Nitrogen is let into a vacuum chamber through a small valve. Your part connects that valve to the chamber and is all that holds it up.

At the chamber end is a KF16 port with a centring ring. A bulkhead clamp holds the flange by its 15° back, with six M5 x 20 screws on a circle of 38.1. These must still come out with the valve in place.

The valve's side face is 55 from your flange's face, on the same axis. It has an M10 x 1 port, 8.5 deep, with a recess 15.2 across and 1.5 deep for an O-ring of 11 x 2. The part has to be screwed in tight there before the valve goes onto the chamber. The valve weighs roughly half a kilogram, centred 70 from the flange.

Inside there is vacuum down to 1e-6 mbar, traces of fluorine gases, and nitrogen while venting. Leave a way of at least 4 mm. We need 30 a year.

Both ends are round and share one axis, so the stub is turned from a single bar and has no weld to leak. 316L stands the traces of fluorine gas, and it is polished for the vacuum.

One end is a KF16 flange, 30 across, with a 17.2 recess for the centring ring. Behind it the neck is only 14 across. With the valve 55 away, the clamp's screws can be drawn out past the neck.

The other end is an M10 x 1 stud, 7 long, in a port 8.5 deep, so it can't bottom before the shoulder seats. That shoulder is a round collar of 18, which covers the O-ring's 15.2 recess with 1.4 to spare all round.

A hexagon 19 across flats and 17 long, next to the collar, takes the spanner.

The bore is 4.6 through the hexagon and the stud, which leaves 2 mm of wall at the thread's relief. It opens to 9 in the neck, where there is room, so that the narrow way stays short.

The part in CadQuery (millimetres):

```python
"""Vent stub."""

import math
import cadquery as cq

GAS_BORE = 4.6
KF_D = 30
KF_RECESS = 17.2
KF_DEPTH = 2.5
VENT_AT = 70
STUB_TUBE, STUB_BORE, STUB_FLATS, STUB_HEX, STUB_COLLAR = 14, 9, 19, (34, 51), 18
STUB_THREAD = (10, 1)
STUB_IN = 7
VENT_FLATS = 30
STUB_L = VENT_AT - VENT_FLATS / 2


def disc(d, z0, z1):
    return cq.Workplane("XY", origin=(0, 0, z0)).circle(d / 2).extrude(z1 - z0)


def hexagon(flats, z0, z1):
    return (
        cq.Workplane("XY", origin=(0, 0, z0))
        .polygon(6, flats / math.cos(math.radians(30)))
        .extrude(z1 - z0)
    )


def turned(*profile, z=0):
    return (
        cq.Workplane("XZ", origin=(0, 0, z))
        .polyline(profile)
        .close()
        .revolve(360, (0, 0), (0, 1))
    )


def stud(d, length, pitch, z=0):
    """A thread that stands on z, with a relief of two pitches and a chamfered start."""
    r, root, neck = d / 2, round(d / 2 - 0.7 * pitch, 1), 2 * pitch
    return turned(
        (0, 0), (root, 0), (root, neck), (r, neck),
        (r, length - r + root), (root, length), (0, length),
        z=z,
    )


def kf_flange(tube, length):
    """KF16 flange, its face on z = 0."""
    back = 3 + (KF_D - tube) / 2 * math.tan(math.radians(15))
    return turned(
        (0, KF_DEPTH), (KF_RECESS / 2, KF_DEPTH), (KF_RECESS / 2, 0),
        (KF_D / 2, 0), (KF_D / 2, 3), (tube / 2, back),
        (tube / 2, length), (0, length),
    )


def kf_stub(tube, across, span, length, thread):
    """KF16 flange, neck and hexagon, ending in a screw-in stud."""
    return (
        kf_flange(tube, length)
        .union(hexagon(across, *span))
        .union(stud(thread[0], STUB_IN, thread[1], length))
    )


stub = (
    kf_stub(STUB_TUBE, STUB_FLATS, STUB_HEX, STUB_L, STUB_THREAD)
    .union(disc(STUB_COLLAR, STUB_HEX[1], STUB_L))
    .cut(disc(STUB_BORE, 0, STUB_HEX[0]))
    .cut(disc(GAS_BORE, 0, STUB_L + STUB_IN))
)

result = stub
```
